A transfer switch in a motorhome has to show its ratings and warnings on the outside of its lid and its wiring diagram on the inside. The lid is a flat galvanised panel, 200 x 275 mm overall, with a skirt 16 deep folded round its inner face. The text has to stay readable for the life of the vehicle, in a dry cabinet at up to 40 °C, while installers handle the lid. Both faces together need 40,000 labels a year.

Adhesive polyester film, 0.1 thick, suits a flat metal panel: it resists handling better than paper and needs no screws or holes in the lid.

One size, 150 x 84, serves both faces, so a single steel-rule die cuts every label and only the print differs. On the inner face it stays more than 20 clear of the skirt at each side, so it can be laid by hand without touching the fold. The corners have a radius of 4, because a sharp corner is the first place to lift when a hand rubs past it.

The model, in build123d:

```python
"""Label."""

from build123d import *

LABEL = (150, 84)
LABEL_T = 0.1
LABEL_R = 4
O = [(0, 0)]


def pad(spots, size, start, end, draft=0, r=0, on=Plane.XY, mode=Mode.ADD):
    """Sketches a circle (one size) or a rectangle (two sizes) at each spot, and extrudes it from start to end."""
    with BuildSketch(on.offset(start), mode=Mode.PRIVATE) as outline, Locations(*spots):
        if not isinstance(size, tuple):
            Circle(size / 2)
        elif r:
            RectangleRounded(*size, r)
        else:
            Rectangle(*size)
    extrude(outline.sketch, end - start, taper=draft, mode=mode)


with BuildPart() as label:
    pad(O, LABEL, 0, LABEL_T, r=LABEL_R)

result = label.part
```
